Last intermediate gear of a servo, free on a fixed 1.5 mm steel pin. Take the underside of the output wheel as height zero.

The output wheel has 30 teeth, module 0.55, shift −0.15, from 0 to 5.7 mm, 11.275 mm from the pin; drive it at 30:11. Its shaft continues upward with a radius of 3.35 mm. The driver has 9 teeth, module 0.45, shift +0.15, from 5.7 to 9.3 mm, 9.45 mm from the pin; reduce it 33:9. Below 5.7 mm the driver's body has a radius of 4.9 mm. Pressure angle 20° throughout.

On the pin, another gear ends at −0.07 mm, and a fixed boss of 1.9 mm radius comes down to 8.67 mm. A bearing housing covers part of the area from 9.6 mm up. Torque is 0.26 N·m at stall, speed up to 255 rpm. Quantity: 30,000 a year.

The driver's teeth lie above the output wheel, so the 33-tooth wheel goes on top and the 11-tooth pinion below. The wheel starts at 6.1 mm, 0.4 mm clear of the output wheel, and is 3.1 mm thick. Its tip radius of 7.67 mm passes the output shaft with about 0.25 mm.

At stall the pinion carries 0.26/0.003025 = 86 N over 5.7 mm of face, which calls for PA6-GF30. It is injection moulded with both sets of teeth in one mould half, so they stay concentric.

The hub ends at 8.6 mm, 0.6 mm below the wheel's top, to meet the fixed boss. The 1.54 mm bore is still 8.6 mm long. A ring-shaped recess leaves a 1.9 mm web and a rim of about 1.5 mm under the teeth, so the wheel cools evenly. The gate's stub stands in that recess and ends 0.05 mm below the top.

The model, in FreeCAD:

```python
"""Third gear. Its hub is sunk, so that the top cover's boss can be long; the gate's stub stands in the recess beside it."""

from math import acos, cos, hypot, pi, radians, sin, tan
import FreeCAD as App
import Part
from FreeCAD import Vector

INSIDE_R = 0.4
STUB_SUNK = 0.05  # a gate's stub ends so far below the rim of its well
PRESSURE_ANGLE = 20
FINE_TEETH, LONG_TEETH = (0.45, (1, 1.25), (1, 1.25)), (0.35, (1, 1.25), (1, 1.25))  # contact ratio 1.5
STOUT_TEETH = (0.15, (1.1, 1.05), (0.7, 1.35))  # contact ratio 1.3
MESHES = [(0.3, 12, 51, FINE_TEETH, 0.05), (0.3, 11, 52, LONG_TEETH, 0.04), (0.45, 9, 33, STOUT_TEETH, 0.045), (0.55, 11, 30, STOUT_TEETH, 0.055)]
DECK = 23.1
FLOAT = 0.2  # end float of the gears on each pin, shared among their thrust faces
WHEEL_GAP, CASE_GAP = 2 * FLOAT, 0.3  # from a wheel to the next one, and to what stands still
FIRST_FACE, SECOND_FACE, THIRD_FACE, OUTPUT_FACE = 1.1, 1.9, 3.1, 5.7
FIRST_Z = DECK + CASE_GAP
SECOND_Z = FIRST_Z + FIRST_FACE + WHEEL_GAP
THIRD_Z = SECOND_Z + SECOND_FACE + WHEEL_GAP
THIRD_WHEEL_Z = THIRD_Z + OUTPUT_FACE + WHEEL_GAP
THIRD_TOP = THIRD_WHEEL_Z + THIRD_FACE
THIRD_HUB_TOP, THIRD_WEB_TOP = THIRD_TOP - 0.6, THIRD_TOP - 1.2
GEAR_BORE = 1.54  # with the backlash, it leaves the output 1.1 degrees of play
THIRD_HUB_R, THIRD_RIM_R = 2.2, 5.3
THIRD_GATE = 3.8
GATE_D = 0.8


def polar(radius, angle):
    return Vector(radius * cos(angle), radius * sin(angle), 0)


def teeth(z, mesh, wheel, facing):
    """Involute outline of a mesh's pinion or wheel, with fully rounded roots. A pinion's tooth, or a wheel's gap, points at its mate."""
    module, small, large, (shift, *heights), backlash = mesh
    count, shift = (large, -shift) if wheel else (small, shift)
    addendum, dedendum = heights[wheel]
    pressure, step = radians(PRESSURE_ANGLE), 2 * pi / count
    pitch_r = module * count / 2
    base_r = pitch_r * cos(pressure)
    tip_r, root_r = pitch_r + module * (addendum + shift), pitch_r - module * (dedendum - shift)
    thickness = module * (pi / 2 + 2 * shift * tan(pressure)) - backlash / 2

    def roll(radius):
        return acos(min(base_r / radius, 1))

    def half_angle(radius):
        return thickness / (2 * pitch_r) + tan(pressure) - pressure - (tan(roll(radius)) - roll(radius))

    foot_r = root_r
    for _ in range(8):  # where the root's arc runs into the flank
        gap = step / 2 - half_angle(foot_r)
        lean = gap + roll(foot_r)
        foot_r = root_r / (cos(gap) - sin(gap) * (1 - sin(lean)) / cos(lean))
    arcs = 1 if wheel else 2
    low, high = tan(roll(foot_r)), tan(roll(tip_r))
    flank = [base_r * hypot(1, low + (high - low) * (k / (2 * arcs)) ** 0.75) for k in range(2 * arcs + 1)]
    edges = []
    for k in range(count):
        middle = radians(facing) + (k + wheel / 2) * step
        rising = [polar(r, middle - half_angle(r)) for r in flank]
        falling = [polar(r, middle + half_angle(r)) for r in reversed(flank)]
        next_foot = polar(flank[0], middle + step - half_angle(flank[0]))
        for arc in range(arcs):
            edges.append(Part.Arc(*rising[2 * arc:2 * arc + 3]).toShape())
        edges.append(Part.Arc(rising[-1], polar(tip_r, middle), falling[0]).toShape())
        for arc in range(arcs):
            edges.append(Part.Arc(*falling[2 * arc:2 * arc + 3]).toShape())
        edges.append(Part.Arc(falling[-1], polar(root_r, middle + step / 2), next_foot).toShape())
    return Part.Face(Part.Wire(edges)).translated(Vector(0, 0, z))


wheel, web, hub_top, top = (z - THIRD_Z for z in (THIRD_WHEEL_Z, THIRD_WEB_TOP, THIRD_HUB_TOP, THIRD_TOP))
hub, rim = THIRD_HUB_R, THIRD_RIM_R
gear = teeth(0, MESHES[3], False, 180).extrude(Vector(0, 0, wheel))
gear = gear.fuse(teeth(wheel, MESHES[2], True, 0).extrude(Vector(0, 0, THIRD_FACE)))

# recess around and above the hub, rounded at the web
recess = Part.makeCone(rim - 0.1, rim, top - web, Vector(0, 0, web))
recess = recess.cut(Part.makeCone(hub + 0.1, hub, hub_top - web, Vector(0, 0, web)))
recess = recess.makeFillet(INSIDE_R, [e for e in recess.Edges if e.BoundBox.ZMax < web + 0.01])
gear = gear.cut(recess)

# the gate's stub
gear = gear.fuse(Part.makeCone(GATE_D / 2 + 0.2, GATE_D / 2, top - STUB_SUNK - web, Vector(THIRD_GATE, 0, web)))

# bore with a lead-in
bore_r, lead_in = GEAR_BORE / 2, 0.15
gear = gear.cut(Part.makeCylinder(bore_r, top))
gear = gear.cut(Part.makeCone(bore_r + lead_in, bore_r, lead_in))

result = gear.removeSplitter()
Part.show(result)
```
